- The turning shell of a hub motor in a robot's wheel. It carries the magnets inside and the wheel's spokes outside.
- Datum: wheel axis and the motor's middle plane.
- Magnets: 46 poles, 50 mm long, outside diameter 207.3 mm, bonded in. Their flux must close through this part. The air gap inside them is 0.7 mm.
- A cover closes each end, seated 33 mm from the middle plane. It centres on a spigot of 207.24 mm, 3 mm deep, and has nine M4 screws on a 224 mm circle; its rim is 232 mm across.
- 36 spokes of 2.5 mm, half from each end. Their elbows suit a 4 mm thick seat.
- Peak torque 200 N m; 245 rpm; mud and water outside.
- 800 a year.

Flux and roundness rule this part. The steel must be magnetic, so aluminium is out; S235 serves.

Half a pole is 7 mm wide at the magnets. With an estimated 0.8 T in the gap, a 3.3 mm wall carries 0.8 × 7 / 3.3 = 1.7 T, about as much as mild steel takes well. So the drum is 207.4 mm inside and 214 outside.

A flange at each end does two jobs. It is 4 mm thick for the spokes' elbows, and takes the covers' M4 threads directly. At 248 mm across it leaves room for 18 spoke holes on a 239 mm circle, outside the cover's rim, so a spoke can be changed with the motor shut. The holes are 3 mm, countersunk on the outer face.

I turn it in one piece from thick tube. Welded-on flanges would pull the bore out of round, and the gap is only 0.7 mm. The same bore seats the magnets and centres both covers.

The model, in build123d:

```python
"""Rotor ring."""

import math
from build123d import *

SIDES = (-1, 1)
SPOKES = 36
SPOKE_R = 119.5
SPOKE_HOLE = 3
SPOKE_SINK = 4.2
RING_HALF, RING_BORE, DRUM_R, FLANGE_R, FLANGE = 33, 103.7, 107, 124, 4
COVER_SCREW_R = 112
COVER_SCREWS = 9
Z = Vector(0, 0, 1)
UNDER = (Align.CENTER, Align.CENTER, Align.MAX)


def polar(r, degrees, z=0):
    return Vector(r * math.cos(math.radians(degrees)), r * math.sin(math.radians(degrees)), z)


def frame(origin, z_dir, x_dir=None):
    return Location(Plane(origin=origin, z_dir=z_dir, x_dir=x_dir))


def turned(profile):
    """A body of revolution about z, from (radius, z) corners; a third number rounds its corner."""
    with BuildPart() as body:
        with BuildSketch(Plane.XZ) as section:
            Polygon(*[corner[:2] for corner in profile], align=None)
            for r, z, radius in [corner for corner in profile if len(corner) == 3]:
                fillet(section.vertices().sort_by_distance((r, z))[0], radius)
        revolve(axis=Axis.Z)
    return body.part


COVER_SCREW_AT = [polar(COVER_SCREW_R, 5 + k * 360 / COVER_SCREWS) for k in range(COVER_SCREWS)]
SPOKE_PITCH = 360 / SPOKES
SPOKE_HOLES = {way: [polar(SPOKE_R, (2 * k + (way < 0)) * SPOKE_PITCH) for k in range(SPOKES // 2)] for way in SIDES}
RING_HALF_PROFILE = [(RING_BORE, RING_HALF - 0.5), (RING_BORE + 0.5, RING_HALF), (FLANGE_R - 0.5, RING_HALF), (FLANGE_R, RING_HALF - 0.5), (FLANGE_R, RING_HALF - FLANGE), (DRUM_R, RING_HALF - FLANGE)]

with BuildPart() as ring:
    add(turned([*RING_HALF_PROFILE, *[(r, -z) for r, z in RING_HALF_PROFILE[::-1]]]))
    for way in SIDES:
        with Locations((0, 0, way * (RING_HALF - FLANGE / 2))):
            with Locations(*SPOKE_HOLES[way]):
                Cylinder(SPOKE_HOLE / 2, FLANGE, mode=Mode.SUBTRACT)
                with Locations(frame(Z * way * FLANGE / 2, Z * way)):
                    Cone(SPOKE_HOLE / 2, SPOKE_SINK / 2, (SPOKE_SINK - SPOKE_HOLE) / 2, align=UNDER, mode=Mode.SUBTRACT)
            with Locations(*[(p.X, way * p.Y) for p in COVER_SCREW_AT]):  # M4
                Cylinder(2, FLANGE, mode=Mode.SUBTRACT)

result = ring.part
```
